For a micro servo's motor we need the pinion that starts the gear train. The shaft is 0.8 mm, h6, and sticks out 2.1 mm from the motor's face; the first 0.8 mm of that is hidden by the motor's 3 mm nose, which stands still.

It drives a steel wheel 3.75 mm away: 40 teeth, module 0.15, 20 degrees, shift -0.4, lying 1.35 to 1.95 mm from the motor's face. The ratio is 4:1.

The motor stalls at 0.83 mN m, runs up to 50,000 rpm and reverses constantly, so the pinion must never slip on its shaft. It runs greased. The shop has no hob below module 0.3. Yearly need: 1,500.

Ten teeth of module 0.15 can't be hobbed here, but they can be bought as drawn pinion wire. The load allows brass: 0.83 mN m at 0.75 mm radius is 1.1 N. Each pinion is faced, drilled and parted off from the wire.

The teeth are shifted +0.4 to match the wheel and keep the centres at 3.75 mm. Their tips are shortened so that they stay blunt, which makes the pinion 1.89 mm across.

There is no room for a key or screw: only 0.2 mm of brass lies between bore and tooth roots. So it is a press fit. A round broach sizes the bore to 0.785 mm, +0.005/0, and it is gauged; on an h6 shaft that is 0.004 to 0.015 mm tight.

The length of 1.2 mm fills the free shaft, from 0.1 mm above the nose to the shaft's end, for the longest grip. It overlaps the wheel on both sides.

CAD program (CadQuery, mm):

```python
"""Motor pinion. Z = 0 is its end toward the motor, 0.9 mm from the motor's face."""

import math
import cadquery as cq

STAGES = [(0.15, 10, 40, 0.6), (0.15, 12, 40, 0.6), (0.15, 12, 40, 0.6), (0.15, 12, 40, 1.1), (0.2, 11, 33, 2)]
PRESSURE_ANGLE, SHIFT = 20, 0.4
PINION_TOOTH = (0.9, 1.4)
PINION_THINNING = 0.012
SHAFT_D = 0.8
MOTOR_PINION_L = 1.2
MOTOR_PINION_BORE = SHAFT_D - 0.015


def polar(radius, angle):
    return radius * math.cos(angle), radius * math.sin(angle)


def teeth_outline(module, teeth, shift, tooth, thinning, gap_first=False):
    """Involute spur teeth with round roots; a tooth, or a gap, lies on +X."""
    alpha = math.radians(PRESSURE_ANGLE)
    pitch_r = module * teeth / 2
    base_r = pitch_r * math.cos(alpha)
    tip_r, root_r = pitch_r + module * (tooth[0] + shift), pitch_r - module * (tooth[1] - shift)
    foot_r = max(base_r, root_r + 0.3 * module)
    middle_r = (foot_r + tip_r) / 2
    thickness = module * (math.pi / 2 + 2 * shift * math.tan(alpha)) - thinning
    step = 2 * math.pi / teeth

    def half(r):
        roll = math.acos(min(1, base_r / r))
        return thickness / (2 * pitch_r) + (math.tan(alpha) - alpha) - (math.tan(roll) - roll)

    outline = cq.Workplane("XY").moveTo(*polar(foot_r, step * 0.5 * gap_first - half(foot_r)))
    for k in range(teeth):
        mid = step * (k + 0.5 * gap_first)
        outline = (
            outline
            .threePointArc(polar(middle_r, mid - half(middle_r)), polar(tip_r, mid - half(tip_r)))
            .lineTo(*polar(tip_r, mid + half(tip_r)))
            .threePointArc(polar(middle_r, mid + half(middle_r)), polar(foot_r, mid + half(foot_r)))
            .threePointArc(polar(root_r, mid + step / 2), polar(foot_r, mid + step - half(foot_r)))
        )
    return outline.close()


def pinion_outline(stage):
    module, teeth, _, _ = STAGES[stage]
    return teeth_outline(module, teeth, SHIFT, PINION_TOOTH, PINION_THINNING)


pinion = (
    pinion_outline(0)
    .extrude(MOTOR_PINION_L)
    .faces(">Z")
    .workplane()
    .hole(MOTOR_PINION_BORE)
)

result = pinion
```
